An operator starts a coil inserting machine with both hands, one on each side of a sloping faceplate. This is the body of the right-hand control box, which also carries the reset and emergency stop buttons.

- Datum: on the faceplate, in the middle of the box's width and 1.9 below the block it fits over; y up the slope, z outward.
- Three 22 mm devices sit in one row on x = 0: start (head 40) at y = 47, level with the left-hand one; then reset (head 24); then stop (head 40) uppermost. Leave at least 15 between heads for fingers.
- Their contact blocks reach 47 behind the outer face they are mounted on. Wires need 25 more.
- The box fits over a block on the faceplate, 182.2 long from y = 1.9 and 12.7 thick, with an M4 thread in each end at x = 0, z = 6.35.
- Separate flat plates close the two long sides; they stand 60.2 apart.
- A hand may slap the stop button hard.
- It comes off from outside for wiring. 60 a year.

Two ends and a front are all this body needs, so it is one strip of 1.9 mm DC01, laser-cut and folded twice into a U. The side plates are welded to it and the box is powder-coated.

The ends stand on the faceplate. A slap on the stop button therefore runs down the sheet, and the two M4 screws don't carry it. Those screws go through 4.5 holes in the ends. The U is 186.6 long outside, from y = -0.3 to 186.3, which leaves 182.8 between the ends: 0.3 of play at each end of the block. Some 0.08 of powder on each inner face brings that down to 182.64, so the box goes over the block with 0.44 to spare. A U of 186 would leave only the block's own length, and the powder would make it 0.16 too tight. The button holes are placed from the block, not from the ends. The side plates' designer is asked to lengthen them by the same 0.3 at each end, from 186 to 186.6. The screws then draw the ends in.

Depth is 90. The contacts take 47 and the block 12.7, so 30 mm remains for wires.

The 22.3 holes are at y = 47, 95 and 146. Between heads that leaves 48 - 20 - 12 = 16 mm and 51 - 12 - 20 = 19 mm. The strip is 60.2 wide, to fit between the side plates, and keeps 19 mm of sheet beside each hole. Inside bend radius is one thickness.

CAD program (FreeCAD, mm):

```python
"""Right button box."""

import FreeCAD as App
import Part
from FreeCAD import Vector

Y = Vector(0, 1, 0)
Z = Vector(0, 0, 1)

THIN = 1.9
CLEAR = {3: 3.4, 4: 4.5, 5: 5.5, 6: 6.6, 8: 9, 10: 11, 12: 13.5}
BOX_W = 64
BOX_DEPTH = 90
BOX_L = (136, 186)  # the block and two thicknesses of sheet
END_PLAY = 0.3  # at each end of the block, before powder
BOX_BASE_T = 12.7
BUTTON_Y = (47, 95, 146)


def rounded_block(width, start, end, height, radius):
    """A block centred on x, with its two top edges along x rounded."""
    block = Part.makeBox(width, end - start, height, Vector(-width / 2, start, 0))
    edges = [
        e for e in block.Edges
        if abs(e.CenterOfMass.x) < 1e-6 and abs(e.CenterOfMass.z - height) < 1e-6
    ]
    return block.makeFillet(radius, edges)


def folded(width, start, end, depth, t):
    """Sheet bent down at both ends; the inside radius is one thickness."""
    outside = rounded_block(width, start, end, depth, 2 * t)
    inside = rounded_block(width, start + t, end - t, depth - t, t)
    return outside.cut(inside)


start, end = -END_PLAY, BOX_L[1] + END_PLAY
buttons = 3

box = folded(BOX_W - 2 * THIN, start, end, BOX_DEPTH, THIN)

# IEC 60947 22 mm devices
holes = [
    Part.makeCylinder(22.3 / 2, THIN, Vector(0, y, BOX_DEPTH - THIN), Z)
    for y in BUTTON_Y[:buttons]
]
holes.append(Part.makeCylinder(CLEAR[4] / 2, end - start, Vector(0, start, BOX_BASE_T / 2), Y))

result = box.cut(holes).removeSplitter()
Part.show(result)
```
